A delivery robot's touchscreen stands on this upright part, which spans 744 mm from an aluminium foot block to the steel plate that carries the head. People push or pull the screen with 100 N, 843 mm above the foot. With the front of the part as datum, the foot block begins 10 mm behind it, and loaded carts come to 55 mm behind it; that front is bowed at about 1,500 mm to match the cover below. Up each side runs a light strip 12 mm wide under a snap-in diffuser 22 mm wide. Leads from the head pass down inside. Near the top of the front a camera and its housing are mounted on M3 screws, 16 and 39 mm to each side, with a 14 mm way for a cable. Accessory brackets may be added to the back. Indoor use; 300 a year.

Everything but a few holes is the same from bottom to top, so one 6063 extrusion replaces a column with brackets inside. The section is 200 x 44 with 2.5 mm walls, which leaves 11 mm to the carts.

100 N at 843 mm is 84 N m. The walls hardly notice it, at about 4 MPa; the joint matters more, since only the rear 34 mm of the section stands on the foot. Six screw ports in the section are tapped M8, 22 mm deep, at the foot. When the screen is pushed backward, the front pair takes about 1.2 kN each. When it is pulled forward, the column tips over the foot's front edge, and the rear pair takes about 0.95 kN each. The top uses four of them.

Two webs make three chambers, the middle one for leads. Each side has a groove 7 mm deep with a lip that catches the diffuser. Behind the camera's screws the front thickens to 5.5 mm, for eleven turns of M3. The back has two groups of four 4.2 mm holes for accessories.

The part in FreeCAD (millimetres):

```python
"""Column. Its lower end is z = 0 and its front is y = -355, with the back toward +y. Heights in the constants are from the floor, 304.3 below the lower end."""

import FreeCAD as App
import Part
from FreeCAD import Vector

SIDES = (1, -1)  # left, right


def both(*points):
    """The points on the left, then their mirror images on the right."""
    return [(side * x, y) for side in SIDES for x, y in points]


def grid(wide, long, x=0, y=0):
    return [(x + i * wide / 2, y + j * long / 2) for i in SIDES for j in SIDES]


SURROUND_PLAN = (464, 706, 88, 3500, 1500, -3)
SURROUND_TOP = 304
COLUMN_W, COLUMN_BACK, COLUMN_FRONT, COLUMN_R, COLUMN_WALL = 200, -311, -355, 13, 2.5
COLUMN_Z, COLUMN_TOP = SURROUND_TOP + 0.3, 1048  # a seam above the surround
COLUMN_H = COLUMN_TOP - COLUMN_Z
LIGHT_Y = -326
LIGHT_W = 22
LIGHT_DEPTH = 7
LIGHT_LIP = 3
PORTS, PORT_D, PORT_TAP = both((60, -336), (85, -325)), 6.8, 22
FOOT_PORTS = PORTS + both((60, -319))  # two more clamp the column's back to its foot
BACK_HOLES, BACK_HOLE_D = [at for x, z in both((60, 870)) for at in grid(22, 22, x, z)], 4.2  # x, z: for the brackets of an accessory
POD_SCREWS, POD_CABLE_Z, POD_CABLE_D = both((39, 1016)), 986, 14  # x, z
POD_RIB_W, POD_RIB_T = 8, 5.5  # ribs inside the column for the screws of the pod and the camera
CAMERA_FOOT_SCREWS = both((16, -11))
CAMERA_SEAT = Vector(0, COLUMN_FRONT, 1016)  # the bracket's bend on the column


def slab(x, y, wide, long):
    """A block as high as the column, centred on x, y."""
    return Part.makeBox(wide, long, COLUMN_H, Vector(x - wide / 2, y - long / 2, 0))


def bores(points, d, low, high):
    """Upright cylinders at x, y."""
    return [Part.makeCylinder(d / 2, high - low, Vector(x, y, low)) for x, y in points]


def wall_bores(points, d, front, back):
    """Cylinders along y at x, z, with z from the floor."""
    return [Part.makeCylinder(d / 2, back - front, Vector(x, front, z - COLUMN_Z), Vector(0, 1, 0)) for x, z in points]


def upright_edges(shape):
    return [e for e in shape.Edges if e.BoundBox.ZLength > COLUMN_H / 2]


def column_outline(inset=0):
    """A flat back, two short sides, and a front that is bowed like the surround's."""
    x, back, front = COLUMN_W / 2 - inset, COLUMN_BACK - inset, COLUMN_FRONT + inset
    edge = front + x ** 2 / (2 * SURROUND_PLAN[4])
    corners = [Vector(x, edge, 0), Vector(x, back, 0), Vector(-x, back, 0), Vector(-x, edge, 0)]
    edges = [Part.LineSegment(a, b).toShape() for a, b in zip(corners, corners[1:])]
    edges.append(Part.Arc(corners[3], Vector(0, front, 0), corners[0]).toShape())
    solid = Part.Face(Part.Wire(edges)).extrude(Vector(0, 0, COLUMN_H))
    for y, radius in ((edge, COLUMN_R - inset), (back, 3.5 - inset)):
        solid = solid.makeFillet(radius, [e for e in upright_edges(solid) if abs(e.CenterOfMass.y - y) < 0.01])
    return solid


def column_rooms(floor):
    """The three chambers, with room left for the ports and the ribs."""
    walls = [slab(x, y, COLUMN_WALL, 60) for x, y in both(PORTS[0])]
    ribs = [
        slab(x, COLUMN_FRONT + x ** 2 / (2 * SURROUND_PLAN[4]), POD_RIB_W, 2 * POD_RIB_T)
        for x, _ in POD_SCREWS + CAMERA_FOOT_SCREWS
    ]
    rooms = column_outline(COLUMN_WALL).common(slab(0, LIGHT_Y, 2 * (floor - COLUMN_WALL), 60))
    rooms = rooms.cut(walls + ribs + bores(FOOT_PORTS, PORT_D + 7, 0, COLUMN_H)).removeSplitter()

    rounded = []
    for room in rooms.Solids:
        # every sharp corner has a flat face on at least one side
        flat = [e for f in room.Faces if isinstance(f.Surface, Part.Plane) for e in upright_edges(f)]
        sharp = [e for e in upright_edges(room) if any(e.isSame(other) for other in flat)]
        rounded.append(room.makeFillet(1, sharp))
    return rounded


def column_body():
    """Three chambers, six screw ports and a lipped groove for the lights in each side."""
    floor = COLUMN_W / 2 - LIGHT_DEPTH
    body = column_outline().cut(column_rooms(floor))
    body = body.cut(bores(FOOT_PORTS, PORT_D, 0, COLUMN_H))
    inner = LIGHT_DEPTH - LIGHT_LIP
    for side in SIDES:
        body = body.cut(slab(side * (floor + LIGHT_DEPTH / 2), LIGHT_Y, LIGHT_DEPTH, LIGHT_W))
        body = body.cut(slab(side * (floor + inner / 2), LIGHT_Y, inner, LIGHT_W + 2))
    return body


part = column_body()
part = part.cut(bores(FOOT_PORTS, 8, 0, PORT_TAP))
part = part.cut(bores(PORTS, 8, COLUMN_H - PORT_TAP, COLUMN_H))

camera_screws = [(CAMERA_SEAT.x + x, CAMERA_SEAT.z + z) for x, z in CAMERA_FOOT_SCREWS]
part = part.cut(wall_bores(POD_SCREWS + camera_screws, 3, COLUMN_FRONT - 1, COLUMN_FRONT + POD_RIB_T + 2))
part = part.cut(wall_bores([(0, POD_CABLE_Z)], POD_CABLE_D, COLUMN_FRONT - 1, COLUMN_FRONT + 6))
part = part.cut(wall_bores(BACK_HOLES, BACK_HOLE_D, COLUMN_BACK - COLUMN_WALL, COLUMN_BACK))

result = part.removeSplitter()
Part.show(result)
```
